A plug-in network module needs a printed identity label on its nickel-plated roof, which reaches 70 °C. It lies in a flat recess 30.6 mm long, 8.6 mm wide and 0.2 mm deep, open at the rear, and a sheet-metal shell then slides over it from the rear with 0.05 mm of clearance above the recess's rim. The shell's window leaves the rear 27 mm in view at full width. The recess has side walls only along its front 3.1 mm; behind them each long edge of the floor drops into a groove, where a folded lip of the shell slides 0.45 mm outside that edge. People stick the labels on by hand, 200,000 a year.

The shell passes 0.25 mm above the recess floor, so the label has to stay well below that. I use white self-adhesive polyester film, 0.1 mm thick in all. This leaves 0.15 mm under the sliding sheet, and polyester stands 70 °C.

The outline is 29.6 x 7.6 mm, centred in the recess. That gives the person placing it 0.5 mm all round, about what placing by hand needs, while the label still covers 85% of the recess floor. A 30.3 x 8.5 mm label would cover nearly all of it, but with only 0.05 mm at each long side and 0.3 mm in length it is too tight: a label that climbs a wall of the recess stands 0.3 mm above the floor, 0.05 mm too high for the shell, which then scrapes it up. Corners have a 0.5 mm radius, because a square corner lifts more easily, and a steel-rule die can be bent to that shape. The piece is a plain rectangle with no holes, so it can be cut from a roll.

The part in CadQuery (millimetres):

```python
"""Label. x runs rearward from the module's front face, 25.6 mm ahead of the recess; y = 0 is the recess's centre line and z = 0 its floor."""

import cadquery as cq

LABEL_X, LABEL_W, LABEL_T, LABEL_R = (26.1, 55.7), 7.6, 0.1, 0.5  # 0.5 inside the recess all round, for placing by hand

result = (
    cq.Workplane("XY")
    .center(sum(LABEL_X) / 2, 0)
    .rect(LABEL_X[1] - LABEL_X[0], LABEL_W)
    .extrude(LABEL_T)
    .edges("|Z")
    .fillet(LABEL_R)
)
```
